- Closes a servo motor's rear, holds its tail bearing and carries a geared encoder.
- Datum: the housing's rear face on the shaft's axis; x rearward, y sideways, z up.
- Housing: earthed, 52 square, 40 bore; bare M2.5 threads on 35 square. M3 screws on 44 square pass through.
- Bearing 8 x 19 x 6, x -4 to 2, its outer ring sliding; a spring pushes it rearward. About 25 N radial.
- Encoder seat at x 6: a 39.9 gear cage, held by M2 screws at radius 16.5, at 45, 135 and 270°, 3 deep; two 2.5 dowels, 10 long, as wheel axles at y 12.25 and -11.75, standing out 5.5. A cover of 43 bore goes round the cage.
- Four signal wires enter through the housing's top at x -4.5, by a way 9 x 4.5, and leave rearward at z 16.5. They must be walled off by earthed metal from the windings, which carry 200 V and end at x -13.
- 400 a year, anodised.

Bearing, gears and wires each need features from a different side, so the shield is milled from 6061. Pilot and bearing seat are cut in one set-up, which keeps the shaft true to the stator.

The pilot is 39.9 mm and 8 long. It stops 5 mm short of the windings and still holds the wires' pit, with 1.25 mm of metal between pit and windings. The wires come in from the top, turn inside the pilot and leave through the rear face. Anodising insulates, and a shield coated all over could stand unearthed between the wires and 200 V. The four M2.5 counterbores are therefore cut after anodising: the screws' heads sit on bare floors and join the shield to the housing through its bare threads.

The bearing seat is 19.02 mm, so the outer ring slides, and its shoulder takes the spring's push. A 16 mm relief keeps the shoulder off the inner ring.

On the rear face, a ring 1.5 mm high centres the gear cage inside and the cover outside. The axle holes are reamed to 2.48 mm and 4.5 deep to grip the dowels. The closer one leaves 1 mm of wall to the bearing seat.

The model, in build123d:

```python
"""Rear shield.

Built on the brief's datum, but with z rearward, x sideways and y up: the brief's x, y and z.
TAIL_X, DECK_X and SIGNAL_X count from the housing's front face, 66 ahead of the datum.
"""

import math
from build123d import *

CORNER_R = 3
LEAD_IN, EDGE = 0.5, 0.3  # chamfers of bores and spigots; broken edges
PILOT_PLAY = 0.06
DOWEL_HOLE = 4.5
DOWEL_SEAT = 2.48
MOTOR = 52
HOUSING_L = 66
SHIELD_L = 6
DECK_X = HOUSING_L + SHIELD_L
STATOR_D = 40
TAIL_BEARING = (8, 19, 6)
TAIL_X = 62
RING_PLAY = 0.02  # the outer ring slides, so that the spring holds it against its shoulder, hot or cold
SHAFT_D = 8
SHIELD_BOLTS = 35
SHIELD_SINK = 3  # cut after anodising: the screws' heads earth the shield on the bare floors
SHIELD_PILOT = STATOR_D - 0.1
SHIELD_PILOT_L = 8
CAP_BOLTS = 44
CAP_BORE = 43
RING_H = 1.5  # the ring that centres encoder cover and gear cage
SIGNAL_X, WIRE_WAY, WIRE_WAY_Y = 61.5, (9, 4.5), 16.5  # the encoder's wires turn inside the rear shield's pilot, behind earthed metal
WIRE_PIT_W, WIRE_PIT_Y = 10, 14
MODULE = 0.5
PINION_TEETH = 24
WHEEL_TEETH = (25, 23)
WHEEL_AT = [side * MODULE * (PINION_TEETH + teeth) / 2 for side, teeth in zip((1, -1), WHEEL_TEETH)]
CAGE_D = 40
CAGE_SCREWS = [(16.5 * math.cos(math.radians(a)), 16.5 * math.sin(math.radians(a))) for a in (45, 135, 270)]
CAGE_DEPTH = 4
PITCH = {2: 0.4, 2.5: 0.45, 3: 0.5, 4: 0.7, 5: 0.8, 6: 1}
CLEAR = {2: 2.4, 2.5: 2.9, 3: 3.4, 4: 4.5, 5: 5.5}
SINK = {2: 4.2, 2.5: 5, 3: 6, 4: 7.6}
RUN_OUT, DRILL_POINT = 2, 140  # pitches drilled past a blind thread; the drills' point angle


def grid(across, up=None):
    up = across if up is None else up
    return [(sx * across / 2, sy * up / 2) for sx, sy in ((1, 1), (-1, 1), (-1, -1), (1, -1))]


def chamfered(*corners):
    """A turned outline as (diameter, z) points; a third number is the chamfer at that corner."""
    points = []
    for k, (d, z, *size) in enumerate(corners):
        if not size:
            points.append((d, z))
            continue
        for other in (corners[k - 1], corners[(k + 1) % len(corners)]):
            run = math.hypot((other[0] - d) / 2, other[1] - z)
            points.append((d + (other[0] - d) * size[0] / run, z + (other[1] - z) * size[0] / run))
    return points


def half_section(points):
    with BuildSketch(Plane.XZ) as section:
        with BuildLine():
            Polyline([(d / 2, z) for d, z in points], close=True)
        make_face()
    return section.sketch


def cutter(points):
    with BuildPart() as tool:
        revolve(half_section(points), Axis.Z)
    return tool.part


def point_of(d):
    return d / 2 / math.tan(math.radians(DRILL_POINT / 2))


def tapped_hole(m, depth):
    """A blind thread from z = 0 downward, with the tap drill's run-out and point."""
    core, drilled = m - PITCH[m], depth + RUN_OUT * PITCH[m]
    return cutter([(0, 0), (m, 0), (m, -depth), (core, -depth), (core, -drilled), (0, -drilled - point_of(core))])


def reamed_hole(d, depth):
    core, drilled = round(d - 0.1, 1), depth + 0.6
    return cutter([(0, 0), (d, 0), (d, -depth), (core, -depth), (core, -drilled), (0, -drilled - point_of(core))])


def stepped_bore(*steps):
    """Bores from z = 0 downward as (diameter, depth), with a lead-in at the mouth."""
    points, top = [(0, 0), (steps[0][0] + 2 * LEAD_IN, 0)], LEAD_IN
    for d, depth in steps:
        points += [(d, -top), (d, -depth)]
        top = depth
    return cutter(points + [(0, -top)])


def upper(points, z):
    return Locations([Pos(x, y, z) for x, y in points])


def lower(points, z=0):
    return Locations([Pos(x, y, z) * Rot(180, 0, 0) for x, y in points])


def radial(angle, r, z, aside=0):
    """A place on the side of a piece, its z pointing away from the piece's axis."""
    return Rot(0, 0, angle) * Pos(r, aside, z) * Rot(0, 90, 0)


AXIS = [(0, 0)]


def motor_outline():
    with BuildSketch() as outline:
        RectangleRounded(MOTOR, MOTOR, CORNER_R)
    return outline.sketch


TAIL_SEAT_L, TAIL_RELIEF_D, TAIL_RELIEF_L = TAIL_X + TAIL_BEARING[2] - HOUSING_L + SHIELD_PILOT_L, 16, 0.5

with BuildPart() as shield:
    extrude(motor_outline(), SHIELD_L)
    revolve(half_section(chamfered((0, 0), (SHIELD_PILOT, 0), (SHIELD_PILOT, -SHIELD_PILOT_L, LEAD_IN), (0, -SHIELD_PILOT_L))), Axis.Z)
    revolve(half_section(chamfered((CAGE_D, SHIELD_L), (CAP_BORE - PILOT_PLAY, SHIELD_L), (CAP_BORE - PILOT_PLAY, SHIELD_L + RING_H, EDGE), (CAGE_D, SHIELD_L + RING_H, EDGE))), Axis.Z)
    with lower(AXIS, -SHIELD_PILOT_L):
        add(stepped_bore((TAIL_BEARING[1] + RING_PLAY, TAIL_SEAT_L), (TAIL_RELIEF_D, TAIL_SEAT_L + TAIL_RELIEF_L), (SHAFT_D + 1, SHIELD_PILOT_L + SHIELD_L)), mode=Mode.SUBTRACT)
    with upper(grid(CAP_BOLTS), SHIELD_L):
        Hole(CLEAR[3] / 2)
    with upper(grid(SHIELD_BOLTS), SHIELD_L):
        CounterBoreHole(CLEAR[2.5] / 2, SINK[2.5] / 2, SHIELD_SINK)
    with upper(CAGE_SCREWS, SHIELD_L):
        add(tapped_hole(2, CAGE_DEPTH), mode=Mode.SUBTRACT)
    with upper([(x, 0) for x in WHEEL_AT], SHIELD_L):
        add(reamed_hole(DOWEL_SEAT, DOWEL_HOLE), mode=Mode.SUBTRACT)
    with BuildSketch(Plane.XY.offset(SHIELD_L)):
        with Locations((0, WIRE_WAY_Y)):
            SlotOverall(*WIRE_WAY)
    extrude(amount=SIGNAL_X - DECK_X, mode=Mode.SUBTRACT)
    with BuildSketch(Plane(radial(90, WIRE_PIT_Y, SIGNAL_X - HOUSING_L))):  # the pit in which the wires turn upward
        SlotOverall(WIRE_PIT_W, WIRE_WAY[1], rotation=90)
    extrude(amount=MOTOR / 4, mode=Mode.SUBTRACT)

result = shield.part
```
